- Hangs a 0.13 kg camera gimbal in a drone's nose on four rubber dampers.
- Datum: the yaw axis; x to the side, y to the rear.
- Dampers at x ±18, y −12 and +13. Each has a 6.5 mm neck with a groove 1.0 mm wide that snaps into the plate.
- The frame has four bosses at x ±34.5, y +4 and +18, for 2 mm screws.
- Through the plate's level pass the yaw motor, 22 mm across, and a stop pin. The pin's outer side sweeps a 13.9 mm radius, 100° to either side of straight back. Keep 1 mm or more from both.
- The nose leaves 40 mm to each side.
- Shock at a hard landing: 10 g.
- One per drone, 10,000 a year.

The damper's groove sets the sheet at 1.0 mm, so strength must come from the plan. A flat blank from a compound die gives outline and holes in one stroke, and aluminium 5052 keeps it light.

The plate is T-shaped: 46 mm wide at the front dampers and 76 mm at the rear, where the four screws are. The opening is 30.8 mm wide, with sides and back 15.4 mm from the yaw axis, 1.5 mm outside the pin's sweep. At the front, where the pin doesn't go, it closes to 12.6 mm, which clears the motor by 1.6 mm and keeps a bridge between the front dampers.

The weakest place is beside the opening, where each arm to a front damper is 7.6 mm wide. At 10 g a damper presses with 0.13 × 98 / 4 = 3.2 N, about 12 mm further forward: 38 N mm on 7.6 × 1² / 6 = 1.27 mm³, or 30 MPa. The sheet yields far above that.

CAD program (FreeCAD, mm):

```python
"""Gimbal plate, in the drone's coordinates: the yaw axis stands at x 0, y 12, and the plate's underside lies at z 71.5."""

import math
import FreeCAD as App
import Part
from FreeCAD import Vector

CLEAR_D = 2.3
both = lambda *spots: [(s * x, y) for x, y in spots for s in (1, -1)]
GIMBAL_SCREWS = both((34.5, 16), (34.5, 30))
YAW_Y = 12
GIMBAL_PLATE_Z = 71.5
SHEET = 1
DAMPERS = both((18, 0), (18, 25))
DAMPER_HOLE = 6.5


def outline(points, z):
    """A face at height z through rounded corners (x, y, radius)."""
    spots = [Vector(p[0], p[1], z) for p in points]
    corners = []
    for k, p in enumerate(spots):
        r = points[k][2]
        a = (p - spots[k - 1]).normalize()
        b = (spots[(k + 1) % len(spots)] - p).normalize()
        half = math.acos(max(-1, min(1, a.dot(b)))) / 2
        reach = r * math.tan(half)
        middle = p + (b - a).normalize() * (r * (1 / math.cos(half) - 1))
        corners.append((p - a * reach, middle, p + b * reach))
    edges = []
    for corner, following in zip(corners, corners[1:] + corners[:1]):
        edges.append(Part.Arc(*corner).toShape())
        edges.append(Part.LineSegment(corner[-1], following[0]).toShape())
    return Part.Face(Part.Wire(edges))


def mirrored(half):
    """A whole outline from its +x half."""
    return [*half, *((-p[0], *p[1:]) for p in reversed(half) if p[0])]


GIMBAL_PLATE = mirrored([(23, -5.5, 4), (23, 12.3, 2), (38, 12.3, 3), (38, 33.7, 3)])
GIMBAL_PLATE_HOLES = [((0, YAW_Y), mirrored([(9.5, YAW_Y - 12.6, 4), (15.4, YAW_Y - 6.5, 4), (15.4, YAW_Y + 6.4, 14), (6.4, YAW_Y + 15.4, 14)])), *((p, DAMPER_HOLE) for p in DAMPERS), *((p, CLEAR_D) for p in GIMBAL_SCREWS)]

plate = outline(GIMBAL_PLATE, GIMBAL_PLATE_Z).extrude(Vector(0, 0, SHEET))
cutters = []
for at, size in GIMBAL_PLATE_HOLES:
    if isinstance(size, list):
        cutters.append(outline(size, GIMBAL_PLATE_Z - 1).extrude(Vector(0, 0, SHEET + 2)))
    else:
        cutters.append(Part.makeCylinder(size / 2, SHEET + 2, Vector(at[0], at[1], GIMBAL_PLATE_Z - 1)))

result = plate.cut(cutters)
Part.show(result)
```
